The open pinion of a turntable's drive needs grease laid on its teeth as it turns, at about one turn a minute. Twenty spouts a year.

Take the top of the drive shelf as height 0 and the pinion's vertical axis as centre, in mm. The tips of the hardened teeth run at radius 140. They mesh with a ring gear between heights 114 and 188. A cutting-ring fitting for 1/4 inch tube points straight up from the shelf, 190 from the axis, and the tube seats in it at height 10.

EP 2 grease arrives from a hand gun. Nothing else can hold the spout, and it must never damage the teeth if it gets knocked.

If a knocked spout touches the pinion, the spout has to give way. Soft copper does: it bends against hardened teeth and leaves them unmarked. A 6.35 × 0.9 tube suits the fitting, and is stiff enough to stand alone over this short height.

The tube rises 141 from its seat, to height 151, the middle of the meshing width, so the grease spreads both ways from there. One bend of radius 16 turns it toward the pinion, and it reaches 47 across. That leaves 3 to the tooth tips, close enough for thick grease to bridge to each passing tooth and not drop to the shelf.

The end is cut square and left open. One bend and two cuts make the part, and the fitting lets it be swung into line before the nut is tightened.

CAD program (build123d, mm):

```python
"""Grease spout. Rises from its fitting on the shelf and lays grease on the pinion's teeth.
The origin is the tube's seat in the fitting, 10 above the shelf and 190 from the pinion's axis; x points toward that axis and z up."""

from build123d import *

BED_T = 5  # mean height of the steel stops under the ring gear's bearing and under the drive shelf
FOOT_T = 31.75
SHELL_H = 551
FLANGE_T = 31.75
FLANGE_Z = FOOT_T + SHELL_H
SEAT_Z = FLANGE_Z + FLANGE_T + BED_T
BEARING_H = 94
RING_H = 84
RING_STEP = BEARING_H - RING_H
MODULE = 14
PINION_TEETH = 18
RING_FACE = 74
BRACE_H = 447
SHELF_T = 31.75
PAD_Z = FOOT_T + BRACE_H
SHELF_Z = PAD_Z + BED_T
PINION_TIP_R = MODULE * (PINION_TEETH / 2 + 1)
PIPE_D, PIPE_WALL, PIPE_BEND_R, PIPE_SOCKET = 6.35, 0.9, 16, 10
FITTING_L = 20
SPOUT_X, SPOUT_GAP = -190, 3
SPOUT_RISE = SEAT_Z + RING_STEP + RING_FACE / 2 - (SHELF_Z + SHELF_T + FITTING_L - PIPE_SOCKET)
SPOUT_REACH = -SPOUT_X - PINION_TIP_R - SPOUT_GAP


def annulus(outer_r, inner_r):
    with BuildSketch() as sketch:
        Circle(outer_r)
        Circle(inner_r, mode=Mode.SUBTRACT)
    return sketch.sketch


with BuildPart() as spout:
    with BuildLine(Plane.XZ) as path:
        FilletPolyline((0, 0), (0, SPOUT_RISE), (SPOUT_REACH, SPOUT_RISE), radius=PIPE_BEND_R)
    with BuildSketch():
        add(annulus(PIPE_D / 2, PIPE_D / 2 - PIPE_WALL))
    sweep(path=path.line)

result = spout.part
```
